Fitters reach the plugs and nuts inside a plastic control stand through an opening in its flat back. We need the cover for it.

From the opening's centre: it is 120 mm wide and 130 mm high with 10 mm corner radii. Four M3 threaded inserts sit in the plastic at x ±69, y ±74, for M3 × 6 button-head screws. When the stand is parked, another panel lies 6 mm behind its back, and cover and screw heads must stay clear of that.

There is no load beyond handling. The stand is wiped with disinfectant and the back can be seen when it is in use, so it should match the coloured housing. The cover is opened only for service. One per machine, 150 a year.

With 6 mm behind the back, the cover must be thin and flat. A 1.5 mm sheet with 1.65 mm screw heads stands out 3.15 mm, which leaves nearly 3 mm.

It is 5052 aluminium, laser-cut and powder coated in the housing's colour. It needs no bends and no tool.

The plate measures 152 × 162 mm, so it overlaps the opening by 16 mm all round and hides the cut edge. The screws sit 7 mm in from each side. The corners have a 7 mm radius, centred on the screws, which leaves no sharp points for wiping cloths. The 3.4 mm holes let the screws find inserts that are set in a moulded wall.

The part in FreeCAD (millimetres):

```python
"""Hatch, drawn where it sits on the machine.

The opening's centre is at (0, -290, 835). The brief's x runs along -X and its y along +Z; the outer face looks toward +Y.
"""

import FreeCAD as App
import Part
from FreeCAD import Vector

THIN = 1.5  # aluminium sheet
LECTERN_BACK = -290
HATCH_Z, HATCH_CUT = 835, (120, 130)
REAR = Vector(0, 1, 0)
BOTH = (1, -1)
CLEARANCE = {3: 3.4}


def back_plate(z, cut):
    width, height = cut[0] + 32, cut[1] + 32
    plate = Part.makeBox(width, THIN, height, Vector(-width / 2, LECTERN_BACK, z - height / 2))
    plate = plate.makeFillet(7, [e for e in plate.Edges if abs(e.Length - THIN) < 1e-6])
    holes = [
        Part.makeCylinder(CLEARANCE[3] / 2, THIN + 2,
                          Vector(a * (cut[0] + 18) / 2, LECTERN_BACK - 1, z + b * (cut[1] + 18) / 2), REAR)
        for a in BOTH for b in BOTH
    ]
    return plate.cut(holes)


hatch = back_plate(HATCH_Z, HATCH_CUT)

result = hatch
Part.show(result)
```
